Covers most of the front half of a mobile robot's chassis. Datum: x from the middle, y forward from the axle, z from the ground, in mm.

- Edge ledge at z = 153.5, inside a frame at x = 269.8 and y = 397.8 (end arc R570, corners R82).
- Neighbouring covers meet it at x = -100 and y = 0.
- Rests on steel at z = 182, M5 threads at (112, 205) and (112, 300).
- Below: battery to z = 176; motors to z = 182, x 154 to 214.
- Wheel arch: R105 round the axle (z = 80), from x = 270. Its screw at (253, 73) needs a driver from above.
- Scanner, 46 square, at (-100, 356), passes through.
- Four 30 mm posts at (±105, ±78) carry a plate at z = 199, 225 in radius, with a tongue 200 wide forward to y = 290. The cover must come out sideways beneath it, lifted 6.
- 500 a year.

Height is squeezed from both sides. Motors reach 182 and the plate sits at 199, so the top is at 191 with a 3 mm roof: 6 mm above the motors, and still 2 mm under the plate when lifted 6.

The motors lie far out, so the raised part runs the full width, to x = 268. Near the axle it blends into a hood that meets the wheel arch.

To slide past the posts, the roof has a cut-out of 165 mm radius. The posts reach √(105² + 78²) + 15 = 146 mm. At the joint, x = -100, the cut-out is open to y = 131 and the posts end at 93, so they pass. The scanner's notch opens at the same joint.

Two wells, 13 mm wide and 6 deep, sink the screw heads and rest on the steel. ABS, injection moulded, gives wells, ledge and hood in one piece; the raised part and the wells have draft.

The model, in build123d:

```python
"""Front cover."""

import math
from functools import cache
from build123d import *

UP = (0, 0, 1)
RIGHT = (1, 0, 0)
LOW = (Align.CENTER, Align.CENTER, Align.MIN)
CLEAR = {3: 3.4, 4: 4.5, 5: 5.5, 6: 6.6, 8: 9, 10: 11}  # ISO 273 clearance holes
HALF_W, END_Y, END_R, END_ANGLE, CORNER_R = 280, 408, 580, 22, 92
CLEARANCE, FLOOR_T = 25, 10
FLOOR_Z = CLEARANCE + FLOOR_T
STRAPS_Y = (205, 300)
WHEEL_D = 160
AXLE_Z = WHEEL_D / 2
LEDGE_Z = 150
LEDGE_T = 3.5
COVER_INSET = 10.8
DECK_Z = LEDGE_Z + LEDGE_T
INSIDE_R = 1.5
ROOT_R = 1.2
COVER_T, HUMP_TOP, HUMP_HALF, HUMP_Y, HUMP_R = 3, 191, 268, 335, 60
PROW = [(212, -40), (205, 215), (65, HUMP_Y)]
ARCH_R = 105
ARCH_X = 292
ARCH_SCREW_X = 253
ARCH_SCREW_Y = 73
COVER_HOLE_D, WELL_D, WELL_Z = 330, 13, 185
FRONT_WELLS = [(x, y) for y in STRAPS_Y for x in (112, -112)]  # all lie outside the plate on the posts, so a key reaches their screws
REAR_WELLS = [(s * x, y) for x, y in ((180, 160), (45, 308)) for s in (1, -1)]
SCANNER_X = -100
SCANNER_Y = 356
SCANNER_W = 46
BATTERY_H = 141
PAD_T = 3
STRAP_TOP = FLOOR_Z + BATTERY_H + PAD_T + 3


def at(point, way=UP, x=None):
    """A place whose z points that way."""
    return Plane(point, x_dir=x, z_dir=way).location


def section(*points):
    """Half section of a round piece, as radius and height."""
    with BuildSketch(Plane.XZ) as half:
        Polygon(*points)
    return half.sketch


@cache
def turned(*points):
    with BuildPart() as shape:
        revolve(section(*points), Axis.Z)
    return shape.part


def holes(points, way, d, depth, sink=0):
    """Holes that enter a face which looks that way, with a 90 degree countersink if asked."""
    mouth = ((sink / 2, 0), (d / 2, (d - sink) / 2)) if sink else ((d / 2, 0),)
    tool = turned((0, 0), *mouth, (d / 2, -depth), (0, -depth))
    with Locations(*[at(p, way) for p in points]):
        add(tool, mode=Mode.SUBTRACT)


def rod(d, start, length, way=UP, mode=Mode.ADD):
    with Locations(at(start, way)):
        Cylinder(d / 2, length, align=LOW, mode=mode)


def block(x, y, z, mode=Mode.ADD):
    with Locations((sum(x) / 2, sum(y) / 2, sum(z) / 2)):
        Box(abs(x[1] - x[0]), abs(y[1] - y[0]), abs(z[1] - z[0]), mode=mode)


def rounded(plane, u, v, w, h, r):
    with BuildSketch(plane) as shape:
        with Locations((u, v)):
            if w == h == 2 * r:
                Circle(r)
            elif h == 2 * r:
                SlotOverall(w, h)
            else:
                RectangleRounded(w, h, r)
    return shape.sketch


def plan(inset, z, half_w=HALF_W, end_y=END_Y, back=0):
    """One half of the chassis in plan, drawn inset from its outline."""
    sin, cos = math.sin(math.radians(END_ANGLE)), math.cos(math.radians(END_ANGLE))
    flat = (half_w - END_R * sin - CORNER_R * (1 - sin)) / cos
    arc_end = Vector((END_R - inset) * sin, end_y - END_R + (END_R - inset) * cos)
    flat_end = arc_end + Vector(cos, -sin) * flat
    side = Vector(half_w - inset, flat_end.Y - (CORNER_R - inset) * cos)
    other = lambda p: Vector(-p.X, p.Y)
    with BuildSketch(Plane.XY.offset(z)) as half:
        with BuildLine():
            ThreePointArc(arc_end, (0, end_y - inset), other(arc_end))
            Line(other(arc_end), other(flat_end))
            RadiusArc(other(flat_end), other(side), inset - CORNER_R)
            Polyline(other(side), (-side.X, back), (side.X, back), side)
            RadiusArc(side, flat_end, inset - CORNER_R)
            Line(flat_end, arc_end)
        make_face()
    return half.sketch


def level(points, z):
    return [(x, y, z) for x, y in points]


def flanks(half, foot):
    """Seen from the end: two sides that lean in by the draft."""
    with BuildSketch(Plane.XZ) as view:
        Polygon((-half, foot), (half, foot), (half, foot + COVER_T), (half - 0.6, foot + 43), (0.6 - half, foot + 43), (-half, foot + COVER_T))
    return view.sketch


def edges_at(body, *heights):
    """The level edges of a body at these heights, but for those along its back."""
    return body.edges().filter_by(lambda e: e.center().Y > 0 and any(all(abs((e @ u).Z - z) < 0.01 for u in (0, 0.5, 1)) for z in heights))


def hump(front, inset, z):
    """The raised part of a top cover in plan: full width in front, a prow behind."""
    with BuildSketch(Plane.XY.offset(z)) as outline:
        if front:
            RectangleRounded(2 * (HUMP_HALF - inset), 2 * (HUMP_Y - inset), HUMP_R - inset)
        else:
            Polygon(*PROW, *[(-x, y) for x, y in PROW[::-1]])
            offset(amount=-inset - 0.1, kind=Kind.INTERSECTION)
            fillet(outline.vertices(), 18 - inset)
    return outline.sketch


def hump_rows(front):
    """Inset and height of the hump's foot, knee and top."""
    return ((0, DECK_Z + 1), (3, 183), (11, HUMP_TOP)) if front else ((0, DECK_Z + 1), (2, 187), (6, HUMP_TOP))


def cover_wells(front, side):
    return [(x, y) for x, y in (FRONT_WELLS if front else REAR_WELLS) if side * (x - SCANNER_X * front) > 0]


@cache
def cover_skin(front, side):
    """Each top cover parts lengthwise at its scanner."""
    seam = SCANNER_X * front
    with BuildPart() as deck:
        block((-400, 400), (-450, 450), (DECK_Z, DECK_Z + COVER_T))
        loft([hump(front, *row) for row in hump_rows(front)], ruled=True)
        fillet(deck.faces().filter_by(Plane.XY).sort_by(Axis.Z)[1].inner_wires()[0].edges(), ROOT_R)
        extrude(plan(COVER_INSET, DECK_Z, back=-20), amount=HUMP_TOP, dir=UP, mode=Mode.INTERSECT)
    with BuildPart() as skin:
        rod(2 * ARCH_R, (-ARCH_X, 0, AXLE_Z), 2 * ARCH_X, RIGHT)  # the hoods over the wheels
        extrude(flanks(HALF_W - COVER_INSET, DECK_Z), amount=ARCH_R, both=True, mode=Mode.INTERSECT)
        add(deck.part)
        with BuildSketch(Plane.YZ):  # the seam between the two covers
            Polygon((-400, 0), (-2.5, 0), (1.5, 200), (-400, 200))
        extrude(amount=400, both=True, mode=Mode.SUBTRACT)
        with BuildSketch(Plane.XZ):
            Polygon(*[(seam + side * x, z) for x, z in ((-500, 0), (-2.8, 0), (1.2, 200), (-500, 200))][::side])
        extrude(amount=450, both=True, mode=Mode.SUBTRACT)
        with Locations(*level(cover_wells(front, side), WELL_Z)):
            Cone(WELL_D / 2, WELL_D / 2 + 0.4, 8, align=LOW, mode=Mode.SUBTRACT)
        fillet(edges_at(skin, WELL_Z).filter_by(GeomType.CIRCLE), ROOT_R)
    return skin.part


@cache
def cover_room(front, side):
    (_, foot), (lean, knee), (top, _) = hump_rows(front)
    foot, knee, roof = foot - 2, knee - 1.3, HUMP_TOP - COVER_T
    rows = ((COVER_T, foot), (lean + COVER_T, knee), (top + 1.3, roof))
    with BuildPart() as room:
        for (inset, z), (next_inset, next_z) in zip(rows, rows[1:]):
            extrude(hump(front, inset, z), amount=next_z - z, taper=math.degrees(math.atan2(next_inset - inset, next_z - z)))
        fillet(edges_at(room, knee, roof), INSIDE_R)
        with Locations(*level(cover_wells(front, side), STRAP_TOP)):
            Cone(WELL_D / 2 + 2.5, WELL_D / 2 + 2.9, 8, align=LOW, mode=Mode.SUBTRACT)
        fillet([e for wire in room.faces().sort_by(Axis.Z)[-1].inner_wires() for e in wire.edges()], ROOT_R)
        rod(2 * (ARCH_R - COVER_T - 0.3), (-400, 0, AXLE_Z), 800, RIGHT)
    return room.part


front = True
side = 1

with BuildPart() as shell:
    add(cover_skin(front, side))
    add(cover_room(front, side), mode=Mode.SUBTRACT)
    rod(COVER_HOLE_D, (0, 0, STRAP_TOP), 20, mode=Mode.SUBTRACT)
    run_out = 10 if front and side < 0 else 0  # only on the neighbour beyond x = -100 does the scanner's notch break through the front edge
    extrude(rounded(Plane.XY.offset(LEDGE_Z), SCANNER_X * front, SCANNER_Y + run_out, SCANNER_W + (10 if front else 28), SCANNER_W + 10 + 2 * run_out, 5), amount=50, taper=-1, mode=Mode.SUBTRACT)
    holes(level(cover_wells(front, side), WELL_Z), UP, CLEAR[5], COVER_T)
    with Locations((side * ARCH_SCREW_X, ARCH_SCREW_Y, LEDGE_Z)):  # for the wheel arch's screw
        Cone(4.2, 5, 45, align=LOW, mode=Mode.SUBTRACT)

result = shell.part
```
